Any leak inside the instrument has to come out underneath, where staff will see it. Two identical catchers do this, one below the syringe and one below the drain pump. Each sits over a 16.5 mm hole in the 3 mm steel floor; take the hole's axis and the floor's top as datum.

- Syringe: drips fall through an opening of 25 x 33.5 mm, whose farthest corner is 21 mm from the axis. A carriage above comes down to 34 mm over the floor.
- Pump: the farthest corner of its head is 26 mm from the axis. An upright steel panel beside this catcher starts 10 mm over the floor and comes to 28.25 mm from the axis.
- The bench is 19 mm below the floor's top.

Expect water, diluted bleach, alcohol and sample. There is no load beyond the fixing. We need 600 a year.

The pump sets the width: its corner is 26 mm out, so the rim is 53 mm across inside and 56 outside. That leaves 0.25 mm to the panel, no more than the spout's play in its hole, so push this catcher away from the panel while its nut is tightened. The gap is then 0.5 mm, and the pump's corner, now 26.3 mm out, still lies inside the rim's 26.5. At 23 mm high it stays 11 mm below the carriage.

PVC bears bleach and turns cleanly. Rim and inside are cut first; then the rim is held in soft jaws for the outer cone and the spout. The inside falls at about 37 degrees to a 10 mm bore, so drops run out instead of standing.

The spout is threaded M16 x 1.5 and passes the hole with 0.25 mm all round. A 24 mm foot seats on the floor, and a standard 5 mm plastic locknut holds it from below. The spout is 10 mm long: 3 for the floor, 5 for the nut and 2 to drip clear of the nut. Its end is 9 mm above the bench.

The part in CadQuery (millimetres):

```python
"""Drip funnel. Leads a leak out through the chassis, where it is seen; the spout is M16 x 1.5."""

import cadquery as cq

FUNNEL_D = 56
FUNNEL_H = 23
SPOUT_D = 16
SPOUT_L = 10
SPOUT_BORE = 10


def turned(*corners):
    """Round piece from the (diameter, z) corners of its half section."""
    return (
        cq.Workplane("XZ")
        .polyline([(d / 2, z) for d, z in corners])
        .close()
        .revolve(360, (0, 0), (0, 1))
    )


rim = FUNNEL_H - 7
funnel = turned(
    (SPOUT_BORE, -SPOUT_L),
    (SPOUT_D - 2 * 1, -SPOUT_L),
    (SPOUT_D, -SPOUT_L + 1),
    (SPOUT_D, 0),
    (24, 0),
    (24, 3),
    (FUNNEL_D, rim),
    (FUNNEL_D, FUNNEL_H - 0.3),
    (FUNNEL_D - 2 * 0.3, FUNNEL_H),
    (FUNNEL_D - 3, FUNNEL_H),
    (FUNNEL_D - 3, rim + 2),
    (SPOUT_BORE, 2),
)

result = funnel
```
